We need the belly and both end walls of a small tracked vehicle's welded tub, ten a year. Datum: ground level on the centre line, y rearward, z up.

The side plates' inner faces are 474 mm apart. End walls stand at y -750 and 550 and meet a deck frame at z 472.5, 15 mm thick and flush with their outer faces. Keep 150 mm of ground clearance; the front must ride over stones. A 52 kg battery rests on the floor.

Front wall: a hollow nose, 398 wide and z 240 to 486, is welded on; its lamps are fitted by hand from inside the tub. A guard's M10 screws pass at x ±224, z 298 and 432. M5 bonding screws sit at ±210, 452.

Rear wall fittings (x, z): M32 at ±32, 418; M20 at ±84, 350, ±80, 262, ±48, 365 and 100, 410; M12 at ±12, 368; M25 at ±203, 450. Outdoor use, hose spray.

Belly and end walls are one strip, so no weld crosses the floor where water and stones reach it. It is 5 mm 5052-H32, laser cut and folded three times. The inside radius of 8 mm is 1.6 times the thickness, which this temper bends without cracking.

The underside lies at z 180, 30 mm above the limit. From y -530 the floor rises to z 234 at the front wall, about 14 degrees, so a stone slides under.

A window of 330 x 172 mm, with corners of radius 20, opens the front wall into the nose for a hand and the lamps. It leaves metal at the sides and below, inside the nose's outline, for the weld. The nose's top stands 13.5 mm above this wall's edge and is welded to the deck frame.

The thirteen holes in the rear wall are 0.3 mm over thread size, because nuts behind hold the fittings. Only the two bonding holes are tapped, after welding. All others are cut flat, before folding.

CAD program (OpenSCAD, mm):

```openscad
// Hull floor.

$fn = 96;
eps = 0.01;

HULL_X = 245;
HULL_FRONT = -750;
HULL_REAR = 550;
BELLY_Z = 180;
CHIN_Y = -530;
CHIN_Z = 234;
SIDE_T = 8;
SKIN_T = 5;
SKIN_R = 8;
HULL_IN = HULL_X - SIDE_T;
FRAME_Z = 472.5;
NOSE_WINDOW = [330, 172, 363];  // width, height, height of its middle
NOSE_WINDOW_R = 20;
FRONT_BONDS = [for (k = [1, -1]) [k * 210, 452]];
FRONT_BOND_D = 5;
GUARD_Z = [298, 432];
GUARD_X = 224;
GUARD_D = 11;  // clears M10

// x and z of each pair of glands
MOTOR_PORT = [32, 418];
FEEDBACK_PORT = [84, 350];
RESISTOR_PORT = [80, 262];
SWITCH_PORT = [48, 365];
AERIAL_PORT = [12, 368];

// thread and places of what passes the rear bulkhead; each cable has a gland of its own
BULKHEAD = [
    [32, [for (k = [1, -1]) [k * MOTOR_PORT[0], MOTOR_PORT[1]]]],  // Power gland
    [20, [for (p = [FEEDBACK_PORT, RESISTOR_PORT, SWITCH_PORT], k = [1, -1]) [k * p[0], p[1]]]],  // Signal gland
    [12, [for (k = [1, -1]) [k * AERIAL_PORT[0], AERIAL_PORT[1]]]],  // Aerial gland
    [25, [[203, 450]]],   // Charging socket
    [25, [[-203, 450]]],  // Payload socket
    [20, [[100, 410]]],   // Pressure vent
];
THREAD_PLAY = 0.3;

OVER = 100;  // the hull line runs on above the frame, where the section is trimmed
HULL_LINE = [
    [HULL_FRONT, FRAME_Z + OVER],
    [HULL_FRONT, CHIN_Z],
    [CHIN_Y, BELLY_Z],
    [HULL_REAR, BELLY_Z],
    [HULL_REAR, FRAME_Z + OVER],
];
GUARD_FEET = [for (k = [1, -1], z = GUARD_Z) [k * GUARD_X, z]];

module oblong(width, height, radius) {
    offset(r = radius)
        square([width - 2 * radius, height - 2 * radius], center = true);
}

// The hull line, drawn in by the outside radius of its bends.
module bend_centres() {
    offset(delta = -(SKIN_R + SKIN_T))
        polygon(HULL_LINE);
}

// The section of the folded skin, y and z.
module skin_section() {
    intersection() {
        difference() {
            offset(r = SKIN_R + SKIN_T) bend_centres();
            offset(r = SKIN_R) bend_centres();
        }
        translate([HULL_FRONT - 1, BELLY_Z - 1])
            square([HULL_REAR - HULL_FRONT + 2, FRAME_Z - BELLY_Z + 1]);
    }
}

// Cuts an x, z profile through the upright skin whose rearmost face is at y.
module cut(y) {
    translate([0, y + eps, 0])
        rotate([90, 0, 0])
            linear_extrude(height = SKIN_T + 2 * eps)
                children();
}

module holes(spots, diameter) {
    for (spot = spots)
        translate(spot)
            circle(d = diameter);
}

difference() {
    rotate([90, 0, 90])
        linear_extrude(height = 2 * HULL_IN, center = true)
            skin_section();

    cut(HULL_FRONT + SKIN_T) {
        translate([0, NOSE_WINDOW[2]])
            oblong(NOSE_WINDOW[0], NOSE_WINDOW[1], NOSE_WINDOW_R);
        holes(GUARD_FEET, GUARD_D);
        holes(FRONT_BONDS, FRONT_BOND_D);
    }

    cut(HULL_REAR)
        for (item = BULKHEAD)
            holes(item[1], item[0] + THREAD_PLAY);
}
```
